A 24 mm wide steel ledge, 3 mm thick, runs level along the outside of a harvester's 2 mm side wall, and it must not fold down when someone leans 200 N on its outer edge. Design the prop beneath it, which has the wall beside it and the ledge's underside above; a removable belt guard comes within 18 mm of the wall, starting 102 mm below the ledge. It stays outdoors in mud, and we build 400 machines a year.

This piece has almost no stress: 200 N on a 16 mm round bar is 1 MPa of compression, and the push, 16 mm out from the bar's axis, adds 3,200 N mm, or 8 MPa of bending. What matters is how the load enters the thin wall.

The push on the ledge's edge makes a moment of 200 x 24 = 4,800 N mm. A bar 105 mm long, welded down its length, spreads that over the wall and does not dent it at one point.

The diameter comes from the guard. Lying against the wall, a 16 mm bar stands 2 mm inside the guard's edge, so the guard still comes off freely even where the bar's foot reaches 3 mm past its upper line. Plain S235 round, sawn square at both ends, needs no other machining than a broken edge round its foot. The saw leaves that edge sharp, where the hand that removes the guard can meet it, so it is broken by 0.3 mm before the bar is welded on. Bare steel would rust in the mud, so the post is painted after welding. A cut gusset would carry the load too, but its sharp corner would face the hand that removes the guard.

The part in CadQuery (millimetres):

```python
"""Ledge post. The origin is the middle of its foot; its top, at z = 105, meets the ledge's underside, and the wall lies 8 from its axis."""

import cadquery as cq

EDGE_BREAK = 0.3  # on the cut edge that a hand meets


def make_ledge_post():
    return (
        cq.Workplane("XY")
        .circle(16 / 2)
        .extrude(105)
        .faces("<Z")
        .edges()
        .chamfer(EDGE_BREAK)  # round the foot, before welding
    )


result = make_ledge_post()
```
